- Holds the first-stage planets of a planetary reducer and turns the sun gear of the second stage.
- Datum: its upper face, towards the output.
- Sun gear: comes in from above and stops with a 13.3 mm shoulder on the datum. Its lower end is 2.9 mm long, with 17 hardened teeth of module 0.7 and 20° pressure angle, each thinned by 0.05 mm, ground to 12.3 mm over the tips, roots at 10.15 mm. A relief under the shoulder, 0.6 mm wide and 12 mm across, and a 0.3 mm chamfer at the end leave 2 mm of the teeth at full height. This joint is permanent.
- Planets: three, 5.4 mm wide, starting 3.15 mm below the datum, on 4 × 8 mm hardened rollers at 11 mm radius, 120° apart.
- Other planets run 0.2 mm above the datum.
- Fixed ring teeth surround it, with a 31.2 mm bore.
- Peak torque: 3.3 N m, so 100 N on each roller; up to 1,620 rpm, both ways, in grease.
- Quantity: 4,000 a year.

Only 3.15 mm separates the datum from the planets below, so the carrier is a plain disc 3 mm thick. At 30 mm across it clears the ring teeth by 0.6 mm. It is turned from 42CrMo4 bar.

The rollers are pressed into 3.985 mm seats, reamed 2.7 mm deep. A smaller hole runs on through the last 0.3 mm, and its ledge sets how far each roller stands out. All three seats are reamed in one set-up, which keeps their spacing true.

A key would find little depth here, so the sun's own teeth drive the disc. The socket is broached to 12.28 mm, which grips the 12.3 mm tips. Its 11 mm inner diameter stays clear of the sun's roots. A 0.3 mm chamfer on the upper side leads the teeth in. At peak each tooth carries about 34 N, some 26 MPa on the flank.

CAD program (build123d, mm):

```python
"""Middle carrier. Origin in the face that the second sun's shoulder is pressed down to."""

import math
from build123d import *

LEAD_IN = 0.3  # on the disc's rims
SMALL_LEAD_IN = 0.2  # where the wall is thin or the seat short
MODULE, PRESSURE_ANGLE = 0.7, 20
SUN_TEETH = 17
THINNING = 0.05  # off each of the sun's teeth; the socket's gaps are narrowed to match
TOOTH_CHAMFER = 0.4  # on the pilot hole; broaching leaves 0.3 of it on the socket's teeth, to lead the spline in
PLANETS, ORBIT_R = 3, 11
PIN_D = 4
PIN_SEAT_D = PIN_D - 0.015
PIN_DRILL_D, PIN_LEDGE = 3.6, 0.3  # the reamer stops short, and the pin is pressed down to the ledge that it leaves
CARRIER_D = 30
MIDDLE_CARRIER_H = 3
SPLINE_D = 12.3  # the second sun's teeth, ground down behind a shoulder
SPLINE_PRESS = 0.02  # over the tips, which centre it, and on each tooth's thickness
SOCKET_D, SOCKET_BORE, SOCKET_FILLET = SPLINE_D - SPLINE_PRESS, 11, 0.05  # broached, and clear of the spline's roots
SOCKET_PILOT_D = SOCKET_BORE - 0.2  # guides the broach
HANGING = (Align.CENTER, Align.CENTER, Align.MAX)


def polar(radius, angle):
    return radius * math.cos(math.radians(angle)), radius * math.sin(math.radians(angle))


def circle_of(diameter, count, first=0):
    return [polar(diameter / 2, first + 360 * k / count) for k in range(count)]


PIN_PLACES = circle_of(2 * ORBIT_R, PLANETS)


def rims(part, diameter, *heights):
    """The circular edges of that diameter at those heights."""
    return [e for e in part.edges().filter_by(GeomType.CIRCLE) if abs(2 * e.radius - diameter) < 1e-4 and any(abs(e.arc_center.Z - z) < 1e-4 for z in heights)]


def involute_outline(teeth, inner_r, outer_r, shift, thinning, fillet_r, internal=False):
    """Spur teeth with filleted roots and the first tooth on +x; for an internal gear, its opening with a gap on +x."""
    alpha = math.radians(PRESSURE_ANGLE)
    base_r = MODULE * teeth / 2 * math.cos(alpha)
    half_at_base = (math.pi / 2 + 2 * shift * math.tan(alpha) - thinning / MODULE) / teeth + math.tan(alpha) - alpha
    first, last = (math.sqrt(max(r / base_r, 1) ** 2 - 1) for r in (inner_r, outer_r))
    rolls = [math.sqrt(first**2 + (last**2 - first**2) * (k / 5) ** 1.5) for k in range(6)]
    flank = [(base_r * math.hypot(1, t), math.degrees(half_at_base - t + math.atan(t))) for t in rolls]
    foot, head, pitch = flank[0][1], flank[-1][1], 360 / teeth
    with BuildLine() as period:  # one pitch, with both corners of a root inside it
        for at, side in ((0, 1), (0 if internal else pitch, -1)):
            Spline([polar(r, at + side * half) for r, half in flank])
            if inner_r < base_r:
                Line(polar(inner_r, at + side * foot), polar(base_r, at + side * foot))
        ThreePointArc([polar(outer_r, a) for a in (-head, 0, head)])
        ThreePointArc([polar(inner_r, a) for a in (foot, pitch / 2, pitch - foot)])
        root_r = outer_r if internal else inner_r
        fillet([v for v in period.vertices() if abs(math.hypot(v.X, v.Y) - root_r) < 1e-4], fillet_r)
    with BuildSketch() as outline:
        make_face([edge.rotate(Axis.Z, k * pitch) for k in range(teeth) for edge in period.edges()])
    return outline.sketch


def spline_socket():
    return involute_outline(SUN_TEETH, SOCKET_BORE / 2, SOCKET_D / 2, 0, THINNING + SPLINE_PRESS, SOCKET_FILLET, internal=True)


def carrier(height):
    """A disc with three pin seats, hanging from z = 0; the pins stand out below."""
    with BuildPart() as disc:
        Cylinder(CARRIER_D / 2, height, align=HANGING)
        chamfer(rims(disc, CARRIER_D, 0, -height), LEAD_IN)
        with Locations(*[Location((x, y, -height), (180, 0, 0)) for x, y in PIN_PLACES]):
            CounterBoreHole(PIN_DRILL_D / 2, PIN_SEAT_D / 2, height - PIN_LEDGE)
        chamfer(rims(disc, PIN_SEAT_D, -height), SMALL_LEAD_IN)
    return disc.part


disc, socket = carrier(MIDDLE_CARRIER_H), spline_socket()
with BuildPart() as middle:
    add(disc)
    Hole(SOCKET_PILOT_D / 2)
    chamfer(rims(middle, SOCKET_PILOT_D, 0), TOOTH_CHAMFER)
    extrude(socket, amount=MIDDLE_CARRIER_H, both=True, mode=Mode.SUBTRACT)

result = middle.part
```
